- Link between a robot's shoulder and elbow. Datum: shoulder axis at mid-width; X forward, Y left, Z up; mm.
- Turns between shoulder cheeks 148 apart.
- Right: reducer flange Ø133 seats at Y −61; pilot Ø113, twelve M5 on Ø123. Left: steel bearing 120 × 150 × 16, Y 55 to 71. A motor, Ø104 over corners, lies along the axis through both.
- Elbow axis at Z 455. The elbow link, 128 wide, turns between supports on both sides. Its hose fittings reach 119 from that axis and swing down toward this link, plugs on.
- Elbow hub and journal: pilots Ø92, flanges Ø110 seated at Y ±77, nine screws on Ø101 (M5 right, M4 left), and on the same circle a Ø4 dowel that clocks the hub (right), 15° above forward; caps Ø117 at Y ±112.
- Cables run inside up the left, and are tied down and earthed behind the cover there at Z 321, with one M4 each. Access covers 70 × 236, six M4 each, centred at Z 259, Y ±89.5, tilted 8.3°.
- 450 Nm about the shoulder, 160 about the elbow; hub up to 65 °C. 500 a year.

This is a hollow Y with seats on both sides. Milled from solid it would start as a 66 kg block, so it is sand cast in A356 on its back round one core, heat treated to T6, and milled from both sides, with one notch in the back for the zero key.

Walls are 6 mm, but a little under 5 at the crest of the fork's foot, and 4 under the covers once their seats are milled. The ring behind the reducer is 13 mm, for its M5 threads, and the walls that carry hub and journal are 11 mm.

The fork's foot lies at about Z 246, 208 mm from the elbow axis. That leaves nearly 90 mm beyond the fittings for a plug and a bent hose.

Stress is low. In the fork, even if only its two inner walls carried the full 450 Nm, 450,000 / (2 × 6 × 121² / 6) = 15 MPa.

Aluminium outgrows the bearing when hot: 9.5 × 10⁻⁶ × 150 × 45 = 0.064 mm at 65 °C. The seat is therefore 0.07 mm tight. A bearing may measure 0.018 mm under 150, and would then be 0.012 mm loose at 65 °C, so its outer ring also goes in with retaining compound.

CAD program (CadQuery, mm):

```python
"""Lower arm."""

import math
import cadquery as cq

ARM_LENGTH = 455
DRAFT = math.tan(math.radians(1.5))  # flat sides of the castings lean in from the parting
STOCK = 2.5  # on the faces of castings that are machined
BREAK = 0.5  # lead-in on pilots and seats
TIGHT = 0.07  # the aluminium housing is this much under its bearing; at nominal size that of J2 (shoulder), whose bearing has clearance C4, still grips at 65 C
FOAM = 1.7
SIDES = (1, -1)  # left, right
PITCH = {4: 0.7}
DOWEL_LONG = {4: 10}
MARK_WIDE, MARK_DEEP, MARK_LONG = 4, 1.5, 10  # a notch on either side of each joint; a 4 mm key lies in both when the axis is at its zero


def polar(r, angle):
    return r * math.cos(math.radians(angle)), r * math.sin(math.radians(angle))


REDUCER_FLANGE, REDUCER_PILOT = 133, 113
REDUCER_BOLTS = [polar(123 / 2, 15 + 30 * k) for k in range(12)]
BEARING_2 = (120, 150, 16)
CHEEK_R = 90
ARM_ROWS = [(0, 74.5, 87, 5), (20, 74.5, 84.7, 5), (40, 74.5, 77.5, 6), (60, 74, 68, 8), (85, 72.5, 62, 12), (120, 72.5, 60, 16), (180, 82, 60, 20),
            (245, 91.5, 60.5, 21), (310, 101, 62, 21), (375, 110.5, 64, 18), (420, 114, 65.5, 13), (ARM_LENGTH, 115, 66, 9)]  # z, half width, half depth, corner
ARM_WALL, HUB_HALF, HUB_FACE, HUB_SEAT, HUB_RING = 6, 72, 184, 61, 13
PRONG_IN, PRONG_FLOOR, PRONG_OUT, PRONG_RIM, CROTCH_EDGE = 66, 77, 112, 7, 5
CROTCH = [(0, 241, 345), (36, 208, 339), (72, 142, 333)]  # x, foot of the slot, start of its straight sides
PRONG_POCKET = 111
PRONG_BORE = 92
PRONG_SCREW = {1: 4, -1: 5}
CAP_D = 117
CAP_SEAT, PRONG_PIN = (118, FOAM), (4, polar(50.5, 15))  # seat of the cap's foam ring; the dowel of the J3 hub
PRONG_SPOTS = [polar(50.5, 30 * k) for k in range(12) if k % 4 != 3]
ARM_COVER, ARM_COVER_AT, ARM_COVER_Y, ARM_COVER_TILT, ARM_COVER_RIM = (70, 236, 18), 259, 89.5, 8.3, 11
ARM_COVER_SCREWS = [(a * 59 / 2, b * 202 / 2) for a in SIDES for b in (1, 0, -1)]
ARM_FRAME, ARM_BOSS = 4, (8, 6.5)  # under a cover's seat: the frame as milled, which as cast is little thicker than the wall that feeds it, and the boss of each screw
ARM_PAD, ARM_PAD_DEEP, ARM_TIE, ARM_EARTH = (38, 18), 20, (4, 60), (-14.5, 60)  # behind the left cover, for the harness's tie and the earth screw; it runs on to the front wall, where a riser feeds it
POINT = math.tan(math.radians(20))  # of a 140 degree drill


def flank(side, y, z=0):
    """A face y out on that side, which looks outward; its second axis points up."""
    return cq.Plane(origin=(0, side * y, z), xDir=(-side, 0, 0), normal=(0, side, 0))


def prong(side, y=PRONG_OUT):
    return flank(side, y, z=ARM_LENGTH)


def arm_window(side):
    """The slanted seat of a cover on the lower arm."""
    y, z = polar(1, -ARM_COVER_TILT)
    return cq.Plane(origin=(0, side * ARM_COVER_Y, ARM_COVER_AT), xDir=(-side, 0, 0), normal=(0, side * y, z))


HUB_BEARING = HUB_HALF - BEARING_2[2] - 1
ARM_PAD_FACE = cq.Workplane(arm_window(1)).workplane(offset=-ARM_PAD_DEEP).plane


def rods(d, plane, start, end, spots=((0, 0),)):
    """Cylinders from start to end above the plane."""
    return cq.Workplane(plane).workplane(offset=start).pushPoints(list(spots)).circle(d / 2).extrude(end - start)


def slab(across, high, r, plane, start, end, inset=0, at=(0, 0)):
    """A block with round corners from start to end above the plane."""
    return (
        cq.Workplane(plane)
        .workplane(offset=start)
        .moveTo(*at)
        .rect(across - 2 * inset, high - 2 * inset)
        .extrude(end - start)
        .edges(cq.selectors.ParallelDirSelector(plane.zDir))
        .fillet(r - inset)
    )


def spun(corners, plane, at=(0, 0)):
    """Revolves a half section (radius, height) about the plane's normal."""
    tool = cq.Workplane("XZ").polyline(corners).close().revolve(360, (0, 0, 0), (0, 1, 0)).val()
    return cq.Workplane(obj=tool.moved(plane.location * cq.Location(cq.Vector(at[0], at[1], 0))))


def seat(plane, d, depth):
    """A round seat with a lead-in."""
    r = d / 2
    return spun([(0, 0), (r + BREAK, 0), (r, -BREAK), (r, -depth), (0, -depth)], plane)


def through(plane, spots, d, depth):
    return rods(d, plane, 0.1, -depth - 0.1, spots)


def blind(plane, spot, d, depth, core, deeper):
    """A tapped or reamed hole of that depth in a deeper drilled one of radius core."""
    r = d / 2
    return spun([(0, 0.1), (r, 0.1), (r, -depth), (core, -depth), (core, -deeper), (0, -deeper - core * POINT)], plane, spot)


def zero_mark(plane, edge, angle):
    """A notch in a face, which runs in from the joint's edge at that angle."""
    u, v = polar((MARK_LONG - MARK_WIDE / 2) / 2, angle)
    return (
        cq.Workplane(plane)
        .workplane(offset=2.5)
        .moveTo(edge[0] + u, edge[1] + v)
        .slot2D(MARK_LONG + 1.5 * MARK_WIDE, MARK_WIDE, angle)
        .extrude(-2.5 - MARK_DEEP)
    )


def drafted(z, half, deep, r, whole=True):
    """A section that is widest on the parting (x = 0) and leans in toward both mould halves, with round corners; or its front half."""
    lean = half - deep * DRAFT
    corners = [(0, -half), (deep, -lean), (deep, lean), (0, half)]
    if whole:
        corners += [(-deep, lean), (-deep, -lean)]
    face = cq.Face.makeFromWires(cq.Wire.makePolygon([cq.Vector(x, y, z) for x, y in corners], close=True))
    return face.fillet2D(r, [v for v in face.Vertices() if abs(v.X) > 1])


def even(rows, step):
    """Rows at even steps, on curves that pass through the given ones and never overshoot them."""
    rates = [[(v - u) / (b[0] - a[0]) for u, v in zip(a, b)] for a, b in zip(rows, rows[1:])]
    flat = [1] + [0] * (len(rows[0]) - 1)
    slopes = [flat, *([2 * p * q / (p + q) if p * q > 0 else 0 for p, q in zip(a, b)] for a, b in zip(rates, rates[1:])), flat]
    count, out = round((rows[-1][0] - rows[0][0]) / step), []
    for i in range(count + 1):
        s = rows[0][0] + (rows[-1][0] - rows[0][0]) * i / count
        k = max(j for j in range(len(rows) - 1) if rows[j][0] <= s + 1e-9)
        h = rows[k + 1][0] - rows[k][0]
        t = (s - rows[k][0]) / h
        out.append([(1 + 2 * t) * (1 - t) ** 2 * a + t * (1 - t) ** 2 * h * p + t * t * (3 - 2 * t) * b + t * t * (t - 1) * h * q
                    for a, b, p, q in zip(rows[k], rows[k + 1], slopes[k], slopes[k + 1])])
    return out


def seam(part, first, second):
    """The edges of a part along which two sets of the shapes that made it meet."""
    def lies(shapes, at):
        return any(shell.distance(at) < 0.01 for shape in shapes for shell in shape.Shells())

    def meets(edge):
        points = [cq.Vertex.makeVertex(*edge.positionAt(t).toTuple()) for t in (0.3, 0.7)]
        return all(lies(shapes, at) for shapes in (first, second) for at in points)

    return [edge for edge in part.edges().vals() if meets(edge)]


def arm_body(wall=0):
    """Hub, neck and head of the lower arm before its fork is slotted."""
    rows = [(z, w - wall, d - wall, max(r - wall, 4)) for z, w, d, r in [*even(ARM_ROWS, 4)[:3], *even(ARM_ROWS, 17)[1:]]]
    parts = [cq.Solid.makeLoft([drafted(*row).outerWire() for row in rows])]
    # each end is closed by half a turn of its section about the joint's axis
    for row, way in ((rows[0], 1), (rows[-1], -1)):
        parts.append(cq.Solid.revolve(drafted(*row, whole=False), 180.0, cq.Vector(0, 0, row[0]), cq.Vector(0, way, row[0])))
    skin = [face for part in parts for face in part.Faces() if face.geomType() != "PLANE"]
    return cq.Solid.makeSolid(cq.Shell.makeShell(skin)).fix()


def crotch(grown=0):
    """The slot of the lower arm's fork, which flares toward front and back."""
    def section(x, foot, straight):
        w, top = PRONG_IN + abs(x) * DRAFT + grown, ARM_LENGTH + 90
        low, bulge = foot - grown * (1.3 + abs(x) / 22) - (straight - foot) * 0.24, 1 - abs(x) / 220
        bend = straight - (straight - foot) * 0.55
        return (
            cq.Workplane("YZ", origin=(x, 0, 0))
            .moveTo(-w, straight)
            .bezier([(-w, bend), (-w * bulge, low), (w * bulge, low), (w, bend), (w, straight)], includeCurrent=True)
            .lineTo(w, top)
            .lineTo(-w, top)
            .close()
            .val()
        )
    return [cq.Solid.makeLoft([section(way * x, foot, straight) for x, foot, straight in CROTCH]) for way in SIDES]


def arm_skin():
    body, gap = arm_body(), crotch()
    skin = cq.Workplane(obj=body.cut(*gap).clean())
    return skin.newObject(seam(skin, [body], gap)).fillet(CROTCH_EDGE)


def arm_room():
    room = (
        cq.Workplane(obj=arm_body(ARM_WALL).cut(*crotch(ARM_WALL)).clean())
        .cut(rods(180, flank(-1, HUB_SEAT), -HUB_RING, 20))
        .cut(rods(180, flank(1, HUB_BEARING), -ARM_WALL, 30))
        .union(rods(REDUCER_PILOT - 2 * STOCK, flank(-1, HUB_SEAT), -HUB_RING - 3, STOCK))
        .union(rods(REDUCER_FLANGE + 1 - 2 * STOCK, flank(-1, HUB_SEAT), STOCK, STOCK + 15))
        .union(rods(BEARING_2[1] - 8, flank(1, HUB_BEARING), -ARM_WALL - 3, 23))
    )
    for side in SIDES:
        room = (
            room.cut(rods(128, prong(side, PRONG_FLOOR), STOCK, -20))
            .cut(rods(128, prong(side), -PRONG_RIM, 10))
            .union(rods(PRONG_BORE - 2 * STOCK, prong(side, PRONG_FLOOR), 5, -15))
            .union(rods(PRONG_POCKET - 2 * STOCK, prong(side), -PRONG_RIM - 2, 6))
            .cut(slab(*ARM_COVER, arm_window(side), -ARM_FRAME, 2, inset=-3))
            .cut(rods(ARM_BOSS[0], arm_window(side), -ARM_BOSS[1], 0, ARM_COVER_SCREWS))
            .union(slab(*ARM_COVER, arm_window(side), -9, 7, inset=ARM_COVER_RIM))
        )
    back, ahead = -ARM_ROWS[-1][2], ARM_PAD[0] / 2
    return room.cut(slab(ahead - back, ARM_PAD[1], 4, ARM_PAD_FACE, 2, -15, at=((back + ahead) / 2, ARM_TIE[1])))


arm = arm_skin().cut(arm_room())

# hub
for side in SIDES:
    arm = arm.cut(rods(HUB_FACE, flank(side, HUB_HALF), 6, 0))
arm = (
    arm.cut(seat(flank(-1, HUB_HALF), REDUCER_FLANGE + 1, HUB_HALF - HUB_SEAT))
    .cut(seat(flank(-1, HUB_SEAT), REDUCER_PILOT, HUB_RING + 1))
    .cut(through(flank(-1, HUB_SEAT), REDUCER_BOLTS, 5, HUB_RING + 1))
    .cut(seat(flank(1, HUB_HALF), BEARING_2[1] - TIGHT, HUB_HALF - HUB_BEARING))
)

# prongs and covers
cap_seat_d, cap_seat_deep = CAP_SEAT
for side in SIDES:
    arm = (
        arm.cut(rods(CAP_D + 13, prong(side), 7, 0))
        .cut(rods(PRONG_POCKET, prong(side), 3, PRONG_FLOOR - PRONG_OUT))
        .cut(rods(cap_seat_d, prong(side), 3, -cap_seat_deep))
        .cut(seat(prong(side, PRONG_FLOOR), PRONG_BORE, PRONG_FLOOR - PRONG_IN + 1))
        .cut(through(prong(side, PRONG_FLOOR), PRONG_SPOTS, PRONG_SCREW[side], PRONG_FLOOR - PRONG_IN))
        .cut(slab(*ARM_COVER, arm_window(side), 5, 0, inset=-0.3))
        .cut(through(arm_window(side), ARM_COVER_SCREWS, 4, 8))
    )

# the hole that the dowel is pressed half-way into
pin_d, pin_at = PRONG_PIN
pin_deep = DOWEL_LONG[pin_d] / 2
arm = arm.cut(blind(prong(-1, PRONG_FLOOR), pin_at, pin_d, pin_deep, pin_d / 2 - 0.1, pin_deep + 1))

# pad
arm = arm.cut(slab(*ARM_PAD, 4, ARM_PAD_FACE, 3, 0, inset=-3, at=(0, ARM_TIE[1])))
for spot in (ARM_TIE, ARM_EARTH):
    arm = arm.cut(blind(ARM_PAD_FACE, spot, 4, 8, (4 - PITCH[4]) / 2, 8 + 2.5 * PITCH[4]))

# zero marks
head_front = cq.Plane(origin=(-ARM_ROWS[-1][2], 0, ARM_LENGTH), xDir=(0, -1, 0), normal=(-1, 0, 0))
arm = arm.cut(zero_mark(flank(1, HUB_HALF), (0, CHEEK_R), 90)).cut(zero_mark(head_front, (-PRONG_IN - 3, 0), 180))

result = arm
```
